When a 63 A, 440 V contact opens, its arc must be drawn off the tips and put out. Take the centre of the fixed tip's face as origin, with "outward" toward the terminal. The tips are 6 mm across and open 4.5 mm downward. The fixed contact, 9 mm wide, runs outward between +1 and +3 mm in height; the moving bridge ends 4 mm outward. The pocket for this piece narrows downward; at its narrowest, by the ledges, it is about 15.5 mm wide and reaches from 0.07 mm inward to 7.77 mm outward. The piece stands on these ledges at −10 mm and is held down at +3 mm. Gas must escape outward and down. The piece may not touch the contact or the bridge. Each switch has eight such breaks, so 400,000 pieces a year.

Only a magnetic metal pulls an arc toward itself, so this is mild steel, 0.8 mm thick, blanked and folded to a U, then nickel plated against rust. At 400,000 a year, that is a job for a press tool.

The U is 15.3 mm wide and 13 mm high, so it fills the space between ledges and hold-down and needs no fixing. Its legs reach 7.4 mm inward, beside the outer half of the tips, and cover the whole gap in height. They stay 2.35 mm clear of the fixed contact's sides.

A full back would cut through the fixed contact and shut in the gas. I leave only a neck 4 mm high across it, 2.5 mm below the contact and facing the open gap. The arc runs onto the neck and is split in two, while gas passes above and below.

The part in build123d (millimetres):

```python
"""Arc shield. Its legs flank both tips and the whole gap, and draw the arc onto its neck, which splits it in two.

z = 0 is the back's outer face, 7.55 mm outward of the tip's centre, and z points inward.
y points up, and y = 0 is 3.5 mm below the fixed tip's face."""

from build123d import *

CUT = Mode.SUBTRACT
RAIL_H = 7.5
RAIL_T = 1
TROUGH_W = 27
CHAMBER_W = 16
CAGE_T = 2
CAGE_W = 10.4
CAGE_H = 9.6
SHIELD_T = 0.8
SHIELD_W = 15.3
SHIELD_L = 7.4
SHIELD_H = 13
SHIELD_NECK = (4, 2.4)
_x, _floor, _roof = (CAGE_W + CAGE_T) / 2, CAGE_T / 2, CAGE_H + 1.5 * CAGE_T
_x, _back = (SHIELD_W - SHIELD_T) / 2, SHIELD_T / 2
SHIELD_LINE = [(-_x, SHIELD_L), (-_x, _back), (_x, _back), (_x, SHIELD_L)]
_x, _back, _lip = (TROUGH_W - RAIL_T) / 2, RAIL_T / 2, RAIL_H - RAIL_T / 2


def both_ends(y, x=0, z=0):
    """A place and its twin, half a turn about z."""
    return [Rot(0, 0, turn) * Pos(x, y, z) for turn in (0, 180)]


def folded(line, thickness, radius, width):
    """A strip folded along a middle line in XZ."""
    with BuildPart() as p:
        with BuildSketch(Plane.XZ):
            with BuildLine():
                FilletPolyline(line, radius=radius + thickness / 2)
            trace(line_width=thickness)
        extrude(amount=width / 2, both=True)
    return p.part


with BuildPart() as p:
    add(folded(SHIELD_LINE, SHIELD_T, SHIELD_T, SHIELD_H))
    with BuildSketch(), Locations(both_ends(SHIELD_H / 2)):
        Rectangle(CHAMBER_W, SHIELD_H - SHIELD_NECK[0])
    extrude(amount=SHIELD_NECK[1], mode=CUT)

result = p.part
```
